The upper arm of our robot swings in a clear fork. Design the fork's cheek on the driven side, where the arm's journal runs in a plastic bush.

Measure from the swing axis. The bush is 39 mm outside with a 47 mm flange, and 5 mm of its length sits in the cheek. The fork's base disc begins 40 mm away and is 102 mm across. The cheek's outer face stands 41 mm from that disc's centre. The disc is 5 mm thick, with a slot 30.4 × 5.4 to receive the cheek.

When the shoulder's motor stalls, 91 N acts on the bush, in the cheek's plane and parallel to the disc. Visitors look at this piece from close by, and it should show the mechanism. Greenhouse air. Ten a year.

The cheek should be clear and flat, so I cut it from 5 mm acrylic by laser and cement it into the base.

It is 60 mm wide. At 41 mm from the centre the base disc's chord is 60.7 mm, so the cheek's full foot still stands on it. The top is a half circle of 30 mm radius about the swing axis, which leaves 10.5 mm around the bush.

A tab 30 mm wide and 4.8 long enters the slot and stays just below the disc's far face; its tips are chamfered 0.5 mm. If the tab alone resisted the stall, 91 N × 40 mm on 5 × 30² / 6 = 750 mm³ would give 4.9 MPa, low enough for acrylic.

A laser edge is too rough and tapered for a bush seat, so that hole is cut 0.6 mm small and bored to 39 on the mill.

CAD program (FreeCAD, mm):

```python
"""Trunnion cheek."""

import FreeCAD as App
import Part
from FreeCAD import Vector

ACRYLIC = 5
LEAD_IN = 0.5
BUSHES = {"Pivot bush": (6, 8, 6, 12, 1), "Swing bush": (8, 10, 5.5, 15, 1), "Trunnion bush": (35, 39, 7, 47, 2)}  # bore, outside, length, flange and its thickness
SEAM = 0.2
YOKE_REACH = 40
YOKE_R = 30
YOKE_TAB = 30
TRUNNION_SEAT = BUSHES["Trunnion bush"][1]


def mirrored(half):
    """An outline's corners, from those of its right half."""
    return half + [(-x, y) for x, y in reversed(half)]


def yoke_cheek(hole):
    root, tab = YOKE_REACH, YOKE_REACH + ACRYLIC - SEAM
    corners = mirrored([
        (YOKE_R, 0),
        (YOKE_R, root),
        (YOKE_TAB / 2, root),
        (YOKE_TAB / 2, tab - LEAD_IN),
        (YOKE_TAB / 2 - LEAD_IN, tab),
    ])
    sides = Part.makePolygon([Vector(x, y, 0) for x, y in corners])
    round_top = Part.Arc(Vector(-YOKE_R, 0, 0), Vector(0, -YOKE_R, 0), Vector(YOKE_R, 0, 0)).toShape()
    plate = Part.Face(Part.Wire([round_top] + sides.Edges)).extrude(Vector(0, 0, ACRYLIC))
    return plate.cut(Part.makeCylinder(hole / 2, ACRYLIC))


def make_trunnion_cheek(seat=TRUNNION_SEAT):
    """The fork's cheek on the driven side, with the seat of the journal's bush.
    The swing axis is z; y points to the base disc, so the round top lies toward -y."""
    return yoke_cheek(seat)


result = make_trunnion_cheek()
Part.show(result)
```
